Two of these cages sit end to end in a linear bushing and guide 2 mm steel balls in endless loops between an 8 mm shaft and a hardened sleeve. That makes 200,000 a year, and the same piece should fit at either end and either way round.

About the shaft's axis, the sleeve has a 12 mm bore, four grooves 13.2 mm across (radius 3 mm) for returning balls, and four keyways 1 mm wide and 12.6 mm over, midway between the grooves. Each cage serves a loaded length of 16.5 mm, centred on it. The pair has 42.8 mm between the end seals; just inside each seal lies a stop ring, 0.4 mm thick with an 11.0 mm bore. The seals hold these rings against the cages, and give when the cages grow with heat. The balls carry the load, so the cage sees only their push, under 5 N. It runs greased at -10 to +70 °C, and no ball may drop out when the shaft is removed.

Acetal slides well on steel, and moulding forms all four circuits at once, with one radial slide for each.

- Each circuit is a flat oval with 1.4 mm turns. Its plane lies beside the shaft, so the sideways turn lifts ball centres from 5.0 to 5.5 mm radius, clear of the shaft.
- The loaded run is open to the bore through a 1.75 mm slot, too narrow for a ball.
- The oval takes 20.4 mm of the 21.3 mm length, leaving 0.45 mm end walls. These lie mostly in 10.8 mm spigots inside the stop rings, so the rings cost no ball length.
- Four round-ended keys, 0.84 mm wide, hold the slots under the tracks.
- The bore is 8.15 mm at the middle and opens at 0.5° to both ends for the core pins. The floor under the return run is still 0.35 mm at the run's ends.
- Pockets between circuits even out the walls. A recess 0.5 mm deep in one end keeps the gate stub below the surface.

The part in FreeCAD (millimetres):

```python
"""Retainer."""

import FreeCAD as App
import Part
from FreeCAD import Vector
import math

SHAFT_D = 8  # LM8 rod, g6 or h6, which belongs to the machine
RETURN_D = 13.2  # over the four return grooves, which run out through the mouths
RETURN_GROOVE_R = 3
KEYWAY_W = 1
KEYWAY_DEPTH = 0.3
BALL_D = 2
CIRCUITS = 4
RUN_L = 15.4
TURN_R = 1.4
RETURN_LIFT = 0.5
LOAD_R = (SHAFT_D + BALL_D) / 2
OVAL_Y = ((LOAD_R + RETURN_LIFT) ** 2 - LOAD_R ** 2) / (4 * TURN_R)
OVAL_H = math.sqrt(LOAD_R ** 2 - (OVAL_Y - TURN_R) ** 2)
RETURN_ANGLE = math.degrees(math.atan2(OVAL_Y + TURN_R, OVAL_H))
KEY_ANGLE = RETURN_ANGLE + 180 / CIRCUITS  # midway between the grooves: a retainer works either way round
TRACK_D = SHAFT_D + 2 * BALL_D
RETAINER_PLAY = 0.08  # a side, all round the sleeve's bore
RETAINER_D = TRACK_D - 2 * RETAINER_PLAY
RETAINER_BORE = 8.15  # at its middle
DRAFT = 0.5
RETAINER_L = 21.3
RECESS_W = 1.4  # across one end, between two circuits: the gate lies on its floor
RECESS_DEPTH = 0.5  # keeps the gate's vestige off the seal and the other retainer
RECESS_DRAFT = 10
SPIGOT_D = 10.8  # the walls that turn the balls stand inside the ring, which leaves the tracks their length
SPIGOT_L = 0.35
RETAINER_CHAMFER = 0.2  # leads the shaft in
POCKET_AT = (2.9, 4.3)  # inner corner of the pockets that even out the walls between the circuits
POCKET_L = 19
POCKET_R = 0.3
KEY_L = 19  # round-ended, so that the keys find their ways
CHANNEL_W = 2.2
WALL_H = 0.3  # of the thin walls in and across an oval, over the balls' centres
SLOT_W = 1.75  # narrower than a ball
SLOT_TURN = 140  # degrees of each turn before its floor closes

X = Vector(1, 0, 0)
Z = Vector(0, 0, 1)


def return_grooves(play=0):
    """Section of the sleeve's return grooves and, with play, of the retainer's lobes that lie in them."""
    grooves = []
    for i in range(CIRCUITS):
        angle = math.radians(RETURN_ANGLE + i * 360 / CIRCUITS)
        centre = Vector(math.cos(angle), math.sin(angle), 0) * (RETURN_D / 2 - RETURN_GROOVE_R)
        grooves.append(Part.Face(Part.Wire(Part.makeCircle(RETURN_GROOVE_R - play, centre))))
    return grooves


def load_slot():
    """The slot along the load run and into both turns, from the balls' centres inward."""
    def at(radius, angle, side):
        a = math.radians(angle)
        return Vector(OVAL_H, OVAL_Y + radius * math.cos(a), side * (RUN_L / 2 + radius * math.sin(a)))

    r = SLOT_W / 2
    inner, outer = TURN_R - r, TURN_R + r
    end = 180 - SLOT_TURN
    middle = 180 - SLOT_TURN / 2
    a = math.radians(end)
    turns = []
    for side in (1, -1):
        tip = at(TURN_R, end, side) + Vector(0, r * math.sin(a), -side * r * math.cos(a))
        turns.append([
            Part.Arc(at(outer, 180, side), at(outer, middle, side), at(outer, end, side)).toShape(),
            Part.Arc(at(outer, end, side), tip, at(inner, end, side)).toShape(),
            Part.Arc(at(inner, end, side), at(inner, middle, side), at(inner, 180, side)).toShape(),
        ])
    outer_run = Part.LineSegment(at(outer, 180, -1), at(outer, 180, 1)).toShape()
    inner_run = Part.LineSegment(at(inner, 180, 1), at(inner, 180, -1)).toShape()
    outline = Part.Wire([outer_run] + turns[0] + [inner_run] + turns[1][::-1])
    return Part.Face(outline).extrude(Vector(-CHANNEL_W, 0, 0))


def ball_channel():
    """The room of one circuit, open toward +x; the slotted load run is the one toward -y."""
    r = CHANNEL_W / 2
    x, y, z = OVAL_H - BALL_D / 2 + r, OVAL_Y - TURN_R, -RUN_L / 2
    a, b = Vector(x, y - r, z), Vector(x, y + r, z)
    out = Vector(CHANNEL_W, 0, 0)
    arc = Part.Arc(a, Vector(x - r, y, z), b).toShape()
    section = Part.Face(Part.Wire([arc] + Part.makePolygon([b, b + out, a + out, a]).Edges))
    run = section.extrude(Vector(0, 0, RUN_L))
    turn = section.revolve(Vector(0, OVAL_Y, z), X, 180)
    back, other_turn = [s.rotated(Vector(0, OVAL_Y, 0), X, 180) for s in (run, turn)]
    oval = run.multiFuse([turn, back, other_turn]).removeSplitter()
    opening = Part.makeBox(CHANNEL_W, 2 * TURN_R, RETAINER_L, Vector(OVAL_H + WALL_H, y, -RETAINER_L / 2))
    return oval.fuse(opening).fuse(load_slot()).removeSplitter()


def retainer_bore():
    """One half of it, from the middle to the chamfered end."""
    top = RETAINER_L / 2
    end = RETAINER_BORE / 2 + top * math.tan(math.radians(DRAFT))
    profile = Part.makePolygon([
        Vector(0, 0, 0),
        Vector(RETAINER_BORE / 2, 0, 0),
        Vector(end, 0, top - RETAINER_CHAMFER),
        Vector(end + RETAINER_CHAMFER, 0, top),
        Vector(0, 0, top),
        Vector(0, 0, 0),
    ])
    return Part.Face(profile).revolve(Vector(0, 0, 0), Z, 360)


def gate_recess():
    top = RETAINER_L / 2
    floor = top - RECESS_DEPTH
    w = RECESS_W / 2
    top_w = w + RECESS_DEPTH * math.tan(math.radians(RECESS_DRAFT))
    profile = Part.makePolygon([
        Vector(0, -w, floor),
        Vector(0, w, floor),
        Vector(0, top_w, top),
        Vector(0, -top_w, top),
        Vector(0, -w, floor),
    ])
    recess = Part.Face(profile).extrude(Vector(RETAINER_D, 0, 0))  # well out through the side
    return recess.rotated(Vector(0, 0, 0), Z, KEY_ANGLE)


def retainer_key():
    """One key, toward +x."""
    r = KEYWAY_W / 2 - RETAINER_PLAY
    h = KEY_L / 2 - r
    outline = Part.Wire([
        Part.LineSegment(Vector(0, -r, -h), Vector(0, -r, h)).toShape(),
        Part.Arc(Vector(0, -r, h), Vector(0, 0, h + r), Vector(0, r, h)).toShape(),
        Part.LineSegment(Vector(0, r, h), Vector(0, r, -h)).toShape(),
        Part.Arc(Vector(0, r, -h), Vector(0, 0, -h - r), Vector(0, -r, -h)).toShape(),
    ])
    return Part.Face(outline).extrude(Vector(RETAINER_D / 2 + KEYWAY_DEPTH, 0, 0))


pocket = Part.makeBox(RETAINER_D, RETAINER_D, POCKET_L, Vector(POCKET_AT[0], POCKET_AT[1], -POCKET_L / 2))
pocket = pocket.makeFillet(POCKET_R, pocket.Edges)

ring_l = RETAINER_L - 2 * SPIGOT_L
ring_base = Vector(0, 0, -ring_l / 2)
ring = Part.makeCylinder(RETAINER_D / 2, ring_l, ring_base)
lobes = [f.translated(ring_base).extrude(Vector(0, 0, ring_l)) for f in return_grooves(RETAINER_PLAY)]
retainer = ring.multiFuse(lobes).removeSplitter()
retainer = retainer.fuse(Part.makeCylinder(SPIGOT_D / 2, RETAINER_L, Vector(0, 0, -RETAINER_L / 2)))
key = retainer_key()
keys = [key.rotated(Vector(0, 0, 0), Z, KEY_ANGLE + i * 360 / CIRCUITS) for i in range(CIRCUITS)]
retainer = retainer.multiFuse(keys).removeSplitter()

bore, channel = retainer_bore(), ball_channel()
retainer = retainer.cut([bore, bore.mirror(Vector(0, 0, 0), Z), gate_recess()])
for i in range(CIRCUITS):
    angle = i * 360 / CIRCUITS
    retainer = retainer.cut([s.rotated(Vector(0, 0, 0), Z, angle) for s in (channel, pocket)])

result = retainer.removeSplitter()
Part.show(result)
```
